A robot's mast is an aluminium tube, 100 mm outside with a 3 mm wall. This part ends it at the top and carries the camera housing and head.

- The housing's floor is 6 mm thick and rests on the part's upper face. It has a 90 mm opening for cables and four holes for M6 × 16 screws, set from above on a 126 mm circle, at 45 degrees to the driving direction.
- Worst load: 200 N sideways, 326 mm above that face.
- After the mast is finished, a body cover, a gasket and a ring, each with a 156 mm hole, are lowered over it.
- The tube's alloy is 6061. It stays dry inside the covers.
- 120 a year.

The 156 mm holes cap the diameter, and the screw circle needs at least 132 mm. At 150 mm the flange passes with 3 mm to spare all round and keeps 9 mm of metal outside the threads.

It is a flat ring of 6061-T6, laser-cut, so it welds to the tube with 4043 or 5356 filler; a filler of 6061 itself would leave cracks in the weld. The 90 mm bore matches the opening above. It is also smaller than the tube's 94 mm inside, so the flange rests on the whole wall of the tube.

Thickness follows the screws: 16 mm less the 6 mm floor leaves 10 mm, and 9.5 mm of plate uses nearly all of it as M6 thread. The load is light, 200 × 0.326 = 65 N m, or about 370 N in each of two screws. The threads begin 10 mm outside the tube, which leaves room for the weld.

The part in build123d (millimetres):

```python
"""Top flange."""

import math
from build123d import *

PLATE_T = 9.53
CORE_D = 100
TOP_FLANGE_D = 150
TOP_PCD = 126


def polar(r, angle):
    return r * math.cos(math.radians(angle)), r * math.sin(math.radians(angle))


def circle_of(r, count, first=0):
    return [polar(r, first + 360 * k / count) for k in range(count)]


outside = TOP_FLANGE_D
bore = CORE_D - 10
t = PLATE_T
holes = circle_of(TOP_PCD / 2, 4, 45)
d = 6

with BuildPart() as disc:
    with BuildSketch():
        Circle(outside / 2)
        Circle(bore / 2, mode=Mode.SUBTRACT)
        with Locations(holes):
            Circle(d / 2, mode=Mode.SUBTRACT)
    extrude(amount=t)

result = disc.part
```
